Two rods keep a gripper's jaw carriage square while an air cylinder lifts it 50 mm, up to a million times a year in dust.

Heights from the carriage's top face, with the carriage down:
- Each rod stands in a 12 mm seat, 3 mm deep. An M6 screw comes up through the carriage and reaches 13 mm in.
- It runs in two PTFE-lined 12 mm bushes, at 52 to 62 mm and 68 to 78 mm.
- When the carriage is up, a ceiling limits the rod's top. With the carriage down, that means 83 mm at most.
- Each rod takes about 4 N·m at the bushes.
- It must be possible to hold the rod while its screw is tightened, without marking the running surface.
- 120 a year.

Lined bushes last only on a hard, smooth shaft, so I start from hardened shaft steel, ground to 11.95 mm and chromed against rust. The ends are turned and one is tapped M6. Bending is mild: 4 N·m on a 12 mm rod gives about 24 MPa.

The length is squeezed from both sides. The rod must stand above the upper bush at 78 mm so that a spanner has something to hold, and must stay below 83 mm. At 85 mm long, from the bottom of its seat, it ends at 82 mm. That leaves 1 mm under the ceiling and 4 mm above the bush.

The upper 3 of those 4 mm carry two flats, 10 mm across, which start at 79 mm. Flats along all 4 mm would start at 78 mm, level with the top of the bush when the carriage is down. That would leave no margin: on a rod a few tenths short, their edges would run in the lining.

Both ends are chamfered 0.4 mm so that the rod enters the bushes without scraping them. But the flats are cut 1 mm deep, past that chamfer, and on the full diameter the square edge at their foot would scrape the linings after all. So the rod is turned down to 11.55 mm along the flats, with a 45° shoulder below them, and their edges lie 0.2 mm inside the running surface. The shoulder begins at 78.8 mm, still 0.8 mm above the bush.

The part in build123d (millimetres):

```python
"""Guide rod. It stands on z = 0, the floor of its seat, 3 below the carriage's top face."""

import math
from collections import namedtuple
from build123d import *

ROD_D = 16
ROD_THREAD = 14
SPANNER_FLATS = 10
GUIDE_D = 12
GUIDE_L = 85
GUIDE_FLATS_L = 3  # the flats start 1 above the upper bush
FLATS_SET_BACK = 0.2  # the rod is so much smaller in radius along the flats, which keeps their edges off the linings
G18, G14 = 9.73, 13.16  # ISO 228 pipe threads G1/8 and G1/4
PITCH = {3: 0.5, 4: 0.7, 5: 0.8, 6: 1, 8: 1.25, 10: 1.5, ROD_THREAD: 1, G18: 0.907, G14: 1.337}
DRILL_POINT = math.tan(math.radians(20))
LEAD_IN = 0.4
UP = (0, 0, 1)
RIGHT = (1, 0, 0)
BACK = (0, 1, 0)
Drilling = namedtuple("Drilling", "kind at along d depth through", defaults=[False])


def pilot(hole):
    """Diameter and depth of the drill that goes ahead of a tap or a reamer."""
    if hole.kind == "tap":
        return round(hole.d - PITCH[hole.d] + 0.01, 1), hole.depth + (0 if hole.through else 1.5 * PITCH[hole.d] + 0.2)
    return round(hole.d - (0.2 if hole.d < 13 else 0.5), 1), hole.depth + (0 if hole.through else 0.7)


def tapped(at, along, d, screw, through=False):
    """A thread for a screw that goes in so far; through: a thread right through that thickness."""
    return Drilling("tap", at, along, d, screw if through else screw + 1.5 * PITCH[d] + 0.1, through)


def hole_profile(hole):
    r = hole.d / 2
    if hole.kind == "sink":
        return [(0, 0), (r, 0), (0, r)]
    if hole.kind in ("seat", "groove"):
        return [(0, 0), (r, 0), (r, hole.depth), (0, hole.depth)]
    mouth = [(r + LEAD_IN, 0), (r, LEAD_IN)] if hole.kind in ("ream", "bore") else [(r, 0)]
    if hole.through or hole.kind == "bore":
        return [(0, 0), *mouth, (r, hole.depth), (0, hole.depth)]
    if hole.kind == "drill":
        return [(0, 0), *mouth, (r, hole.depth), (0, hole.depth + r * DRILL_POINT)]
    d, depth = pilot(hole)
    return [(0, 0), *mouth, (r, hole.depth), (d / 2, hole.depth), (d / 2, depth), (0, depth + d / 2 * DRILL_POINT)]


def turned(profile):
    """A body of revolution about z from (radius, height) points."""
    with BuildPart() as body:
        with BuildSketch(Plane.XZ):
            with BuildLine():
                Polyline(*profile, close=True)
            make_face()
        revolve(axis=Axis.Z)
    return body.part


def drill(holes):
    """Cuts a table of holes from the part that is being built."""
    for hole in holes:
        add(seat(hole.at, hole.along) * turned(hole_profile(hole)), mode=Mode.SUBTRACT)


def flats(across, z, amount):
    """Cuts two flats on the rod that is being built."""
    with BuildSketch(Plane.XY.offset(z)) as sides:
        Rectangle(2 * ROD_D, 2 * ROD_D)
        Rectangle(2 * ROD_D, across, mode=Mode.SUBTRACT)
    extrude(sides.sketch, amount, dir=UP, mode=Mode.SUBTRACT)


def seat(at, way=UP):
    """The place of a part whose own z points that way."""
    return Location(Plane(at, x_dir=BACK if abs(way[0]) > 0.999 else Vector(RIGHT) - Vector(way).normalized() * Vector(way).normalized().X, z_dir=way))


ROD_FIT = 0.05
ROD_END_HOLE = tapped((0, 0, 0), UP, 6, 13)
GUIDE_ROD_D = GUIDE_D - ROD_FIT

ROD_R, SHOULDER_Z = GUIDE_ROD_D / 2, GUIDE_L - GUIDE_FLATS_L
NECK_R = ROD_R - FLATS_SET_BACK

blank = turned([
    (0, 0), (ROD_R - LEAD_IN, 0), (ROD_R, LEAD_IN), (ROD_R, SHOULDER_Z - FLATS_SET_BACK),
    (NECK_R, SHOULDER_Z), (NECK_R, GUIDE_L - LEAD_IN), (NECK_R - LEAD_IN, GUIDE_L), (0, GUIDE_L),
])
with BuildPart() as rod:
    add(blank)
    flats(SPANNER_FLATS, GUIDE_L, -GUIDE_FLATS_L)
    drill([ROD_END_HOLE])

result = rod.part
```
